Lower shell of a three-pole motor breaker, clipped to a rail. Sizes in mm; lengths from the rail's centre, heights from the back.
- Rail 35 wide with lips 1 thick, seated at height 5. One lip is hooked; a slider 9.6 x 1.15, from height 1.1, catches the other. It withdraws 2.8 against 14 N, its spring abutting at 34.
- Three poles, pitch 13.5, width 45 at most. Each: sprung bridge 11.4 x 5.8 at centre; arc stacks 11.4 wide, 20.2 to 34.2 each way, heights 6.2 to 17.2, under contacts; terminal insert 82.4 long, pushed outward by 80 N.
- Deck on height 38, its 5-wide hooks at ±15 catching under height 45.
- Housing seam at 32; its snap windows, 5.6 wide from height 35, at -22, -6 and 22, minus being toward the slider.
- Wires enter at heights 30 to 37; arc gas leaves below.
- 500,000 a year.

The shell has to keep three arcing poles apart from each other and from a steel rail, so I mould it in one piece from flame-retardant PA6 with 30% glass.

Partitions 1.8 mm thick at the floor leave 13.5 - 1.8 = 11.7 mm for each pole, 0.3 mm more than an arc stack. Cross ribs 14.2 mm apart hold each stack lengthwise. Between the rail at height 5 and the chambers at 6.2, 1.2 mm of plastic remains. At the hooked lip it is less: the hook's slot rises to 5.22 under the outer chambers and leaves 6.2 - 5.22 = 0.98 mm.

The fixed hook reaches under 1.7 mm of the rail's lip. A lug at 34 mm takes the slider's spring. The feet are cored out to keep the walls even.

Each pole has eight gas slots at each end. They are 0.5 mm high and 2.8 mm wide where they go through, too small for a finger.

Four ears with windows take the deck's hooks. Six barbs, 0.8 mm proud, have sloping catches that draw the housing down, and a lip stands behind the seam.

The part in FreeCAD (millimetres):

```python
"""Base."""

import FreeCAD as App
import Part
from FreeCAD import Vector
from math import radians, sin, tan

half_w = 22.25
half_l = 44.5
pitch = 13.5
poles, barriers, sides = (-pitch, 0, pitch), (-pitch / 2, pitch / 2), (-1, 1)
draft = 0.55
seam_z = 32
window_w, window_z, arch = 10.6, (29.3, 37.2), 0.9
barrier_z, barrier_slot = (26.3, 41), 2.4
scallop_r, scallop_depth, notch_x = 12.5, 1.5, (12, 18.3)
ledge_z, rib_pad_w, rib_pad_z, boss_w, end_wall = (23.7, 25.3), 4.3, 19.2, 15.2, 3.3
dimple, hook_pocket, line_pocket = ((18, 20), (18.7, 24.5)), ((18.3, 19.8), (2.3, 11.8)), ((19.2, 21.2), (2, 15))  # x and z on the end faces
hook_mouth = [(21, 10.5), (21, 15.9), (19, 15.9), (19, 14.2), (18.3, 14.2), (18.3, 10.5)]
vent_z, vent_pitch, vents, vent_w, vent_open, corner_r = 6.5, 1.45, 8, 6.8, 2.8, 0.5
vent_h = 0.5
floor_z = 6.2
deck_y = 31
deck_z = (38, 39.5)
partition_t = 1.8
partition_lap = (28, 40.7)


def wall_x(z):
    """Half the width of a pole's chamber at height z."""
    return (pitch - partition_t) / 2 + (z - floor_z) * tan(radians(draft))


tub = (pitch + wall_x(deck_z[0]), 41.5)
lip_x, lip_return, base_barbs, base_barb_z, barb_w = 20.85, (18.95, 43.1), (-22, -6, 22), 35, 5
ears_y = (-15, 15)
ear_w = 8
ear_window = (43.5, 45)
ear_top = 46.5
barb_h = 0.8
rail_y, rail_z, hook_y, hook_z = 17.6, 5, 15.8, 3.7
hook_slot = (12, rail_y + 0.3), (hook_z - 0.1, rail_z + 0.25)
slider_w = 10
slider_z = (1.05, 2.45)
core_out_z = 4.8
foot_x, foot_y = 20.3, (19.4, 41)
slider_spring_y = (-21, -34)
slider_guide_y = -19
contact_z = 17.2
contact_t = 1
bridge_pip = (4, 0.5)
chute_y = (20.2, 34.2)
cheek_x = 4.7
plate_z = (contact_z + contact_t, 19.6)
rib_ys = (3.75, chute_y[0] - 0.8, chute_y[1] + 0.8)
TOP = App.Placement()
SIDE = App.Placement(Vector(0, 0, 0), App.Rotation(Vector(0, 1, 0), Vector(0, 0, 1), Vector(1, 0, 0)))
FRONT = App.Placement(Vector(0, 0, 0), App.Rotation(Vector(1, 0, 0), Vector(0, 0, 1), Vector(0, -1, 0)))
LOAD = App.Placement(Vector(0, -half_l, 0), FRONT.Rotation)
LINE = App.Placement(Vector(0, half_l, 0), App.Rotation(Vector(-1, 0, 0), Vector(0, 0, 1), Vector(0, 1, 0)))
HERE = ((0, 0),)
each_pole = [(x, 0) for x in poles]


def span(size, middle=0):
    return middle - size / 2, middle + size / 2


def side(s, sizes):
    return s * sizes[0], s * sizes[1]


def mirrored(half):
    return half + [(-u, v) for u, v in reversed(half) if u]


def outline(points, w, on=TOP, r=0):
    """A closed wire at height w above the plane, with its corners rounded to r."""
    corners = [on.multVec(Vector(u, v, w)) for u, v in points]
    if not r:
        return Part.makePolygon(corners + corners[:1])
    arcs = []
    for i, p in enumerate(corners):
        a = (corners[i - 1] - p).normalize()
        b = (corners[(i + 1) % len(corners)] - p).normalize()
        half = a.getAngle(b) / 2
        middle = p + (a + b).normalize() * (r / sin(half) - r)
        arcs.append((p + a * (r / tan(half)), middle, p + b * (r / tan(half))))
    edges = []
    for i, arc in enumerate(arcs):
        edges.append(Part.LineSegment(arcs[i - 1][2], arc[0]).toShape())
        edges.append(Part.Arc(*arc).toShape())
    return Part.Wire(edges)


def prism(points, w, on=TOP, r=0):
    """Extrudes a polygon from w[0] to w[1] along the plane's normal."""
    face = Part.Face(outline(points, w[0], on, r))
    return face.extrude(on.Rotation.multVec(Vector(0, 0, w[1] - w[0])))


def pad(u, v, w, taper=0, on=TOP, at=HERE, r=0):
    """Rectangular blocks from w[0] to w[1] along the plane's normal; they narrow by taper on the way."""
    (u0, u1), (v0, v1) = sorted(u), sorted(v)
    inset = abs(w[1] - w[0]) * tan(radians(taper))

    def rectangle(x, y, d):
        return [(x + u0 + d, y + v0 + d), (x + u1 - d, y + v0 + d), (x + u1 - d, y + v1 - d), (x + u0 + d, y + v1 - d)]

    solids = []
    for x, y in at:
        if taper:
            start = outline(rectangle(x, y, 0), w[0], on, r)
            end = outline(rectangle(x, y, inset), w[1], on, max(r - inset, 0))
            solids.append(Part.makeLoft([start, end], True, True))
        else:
            solids.append(prism(rectangle(x, y, 0), w, on, r))
    return solids


def post(d, w, at=HERE):
    return [Part.makeCylinder(d / 2, w[1] - w[0], Vector(x, y, w[0])) for x, y in at]


def scallops(z, depth, ends=sides, xs=poles):
    return post(2 * scallop_r, z, at=[(x, s * (half_l - depth + scallop_r)) for s in ends for x in xs])


def wire_windows(end):
    """Three wire windows, arched upwards at top and bottom, open to the barrier slots between them."""
    low, high = window_z
    a, b = Vector(-window_w / 2, low, 0), Vector(window_w / 2, low, 0)
    c, d = Vector(window_w / 2, high, 0), Vector(-window_w / 2, high, 0)
    wire = Part.Wire([
        Part.Arc(a, Vector(0, low + arch, 0), b).toShape(),
        Part.LineSegment(b, c).toShape(),
        Part.Arc(c, Vector(0, high + arch, 0), d).toShape(),
        Part.LineSegment(d, a).toShape(),
    ])
    window = Part.Face(wire).extrude(Vector(0, 0, -end_wall))
    windows = [window.transformed((end * App.Placement(Vector(x, 0, 0), App.Rotation())).toMatrix()) for x in poles]
    return windows + pad(span(pitch - window_w), window_z, (0, -end_wall), on=end, at=[(x, 0) for x in barriers])


rows = [(x, vent_z + k * vent_pitch) for x in poles for k in range(vents)]
ribs = [(x, 0) for x in barriers]
notch_outline = [(notch_x[0] - 0.6, -3), (notch_x[0] + 1.2, core_out_z), (notch_x[1] - 0.6, core_out_z), (notch_x[1] + 0.3, -3)]

base = pad(span(2 * half_w), span(2 * half_l), (0, seam_z), r=corner_r)[0]
# The lip runs round the corners, so that it lies behind all of the seam; its ears latch the deck
for s in sides:
    base = base.fuse(pad(side(s, (lip_return[0], lip_x)), span(2 * lip_return[1]), (seam_z, deck_z[0]), draft)).removeSplitter()
    base = base.fuse(pad(side(s, (tub[0], lip_x - 0.1)), span(ear_w), (deck_z[0], ear_top), at=[(0, y) for y in ears_y])).removeSplitter()
    base = base.cut(pad(side(s, (tub[0] - 1, half_w)), span(barb_w + 0.4), ear_window, at=[(0, y) for y in ears_y]))
base = base.cut(pad(span(2 * (pitch + wall_x(ear_top))), span(2 * deck_y), (ear_top, deck_z[0]), draft))
base = base.cut(pad(span(2 * tub[0]), span(2 * tub[1]), (deck_z[0], floor_z), draft, r=corner_r))

# Ribs guide the bridges, with a lead-in, and locate the chutes and fixed contacts
base = base.fuse(pad(span(2 * tub[0] + 1), span(1.4), (floor_z, plate_z[0] - 0.1), draft, at=[(0, s * y) for s in sides for y in rib_ys])).removeSplitter()
base = base.cut(prism(mirrored([(rib_ys[0] - 0.7, contact_z - 0.5), (rib_ys[0], plate_z[0])]), span(2 * (pitch + wall_x(contact_z) - 0.05)), SIDE))
base = base.cut(pad(span(2 * cheek_x), span(76), (plate_z[0], floor_z), draft, at=each_pole))
base = base.fuse(post(bridge_pip[0], (floor_z, floor_z + 1.2), at=each_pole)).removeSplitter()
for end in (LOAD, LINE):
    base = base.cut(wire_windows(end))
    base = base.cut(pad(span(barrier_slot), (barrier_z[0], window_z[0]), (0, -1.5), on=end, at=ribs))

# The partitions reach into slots of the deck, and run out through both ends as barrier ribs
base = base.fuse(pad(span(partition_t), span(2 * half_l), (floor_z, barrier_z[1]), draft, at=ribs)).removeSplitter()
base = base.cut(pad(span(2 * pitch), span(2 * partition_lap[0]), (deck_z[0], barrier_z[1])))
base = base.cut(pad(span(2 * pitch), span(2 * deck_y), (partition_lap[1], barrier_z[1])))
base = base.cut(scallops((ledge_z[1], window_z[0] + arch), scallop_depth - 0.3))
base = base.cut(scallops((core_out_z, ledge_z[0]), scallop_depth))
base = base.cut(scallops((0, core_out_z), scallop_depth, ends=[-1], xs=(-pitch, pitch)))
for end in (LOAD, LINE):
    base = base.cut(pad(span(2 * pitch), (core_out_z, ledge_z[0]), (0, -0.8), on=end))
    base = base.cut(pad(span(barrier_slot), (barrier_z[0] - 0.9, barrier_z[0]), (0, -1.5), on=end, at=ribs))
    for s in sides:
        base = base.cut(pad(side(s, dimple[0]), dimple[1], (0, -1.2), on=end))

# Pads under the ribs, slider boss and pockets for accessory hooks
base = base.fuse(pad(span(rib_pad_w), (rib_pad_z, barrier_z[0] - 0.9), (0, -scallop_depth), on=LOAD, at=ribs)).removeSplitter()
base = base.fuse(pad(span(boss_w), (0, core_out_z), (0, -scallop_depth), on=LOAD)).removeSplitter()
for s in sides:
    base = base.cut(pad(side(s, hook_pocket[0]), hook_pocket[1], (0, -2.4), on=LOAD))
    base = base.cut(prism([(s * x, z) for x, z in hook_mouth], (0, -1.2), LOAD))
    base = base.cut(pad(span(0.4, s * (hook_mouth[1][0] - 0.2)), (hook_mouth[1][1], seam_z), (0, -0.3), on=LOAD))
    base = base.cut(pad(side(s, line_pocket[0]), line_pocket[1], (0, -2.2), on=LINE))
for end in (LOAD, LINE):  # grilles, open in their middle
    base = base.cut(pad(span(vent_w), span(vent_h), (0, -2.2), on=end, at=rows))
    base = base.cut(pad(span(vent_open), span(vent_h), (0, -3.5), on=end, at=rows))

# Back: rail recess with its fixed hook, cored-out feet, notches at the line end
base = base.cut(pad(span(2 * half_w + 2), span(2 * rail_y + 0.1), (0, rail_z), draft))
base = base.cut(pad(span(23), foot_y, (0, core_out_z), draft))
hook = prism([(hook_y, hook_z - 1), (hook_y, hook_z + 0.2), (rail_y + 1, hook_z + 0.2), (rail_y + 1, 0.8), (rail_y + 0.1, 0.8)], span(2 * half_w), SIDE)
base = base.fuse(hook).removeSplitter()
for s in sides:
    base = base.cut(pad(*hook_slot, (s * half_w, 0), draft, SIDE))
    base = base.cut(pad(side(s, (13, foot_x)), foot_y, (0, core_out_z), draft))
    base = base.cut(prism([(s * x, z) for x, z in notch_outline], (1, foot_y[1] - half_l - 1), LINE, r=1.4))
    base = base.cut(pad(side(s, (7.7, foot_x)), side(-1, foot_y), (0, core_out_z), draft))
    barb = [(s * (lip_x + x), base_barb_z + z) for x, z in ((-0.5, -0.13), (barb_h, 0.15), (barb_h, 0.5), (-0.5, 2.9))]
    # their sloping catches draw the seam shut
    base = base.fuse([prism(barb, span(barb_w, -y), FRONT) for y in base_barbs]).removeSplitter()

# Slider channel with its T-guide and spring lug
base = base.cut(pad(span(slider_w + 2.4), (slider_guide_y - 5, -tub[1]), (0, core_out_z), draft))
base = base.cut(pad(span(6.5), (-hook_y, slider_guide_y - 6), (0, core_out_z), draft))
base = base.cut(pad(span(slider_w), (-hook_y, slider_guide_y), (0, core_out_z), draft))
base = base.cut(pad(span(slider_w), (slider_guide_y + 0.1, -half_l), slider_z))
base = base.fuse(pad(span(6), span(1.5, slider_spring_y[1] - 0.75), (slider_z[1], core_out_z)))

result = base.removeSplitter()
Part.show(result)
```
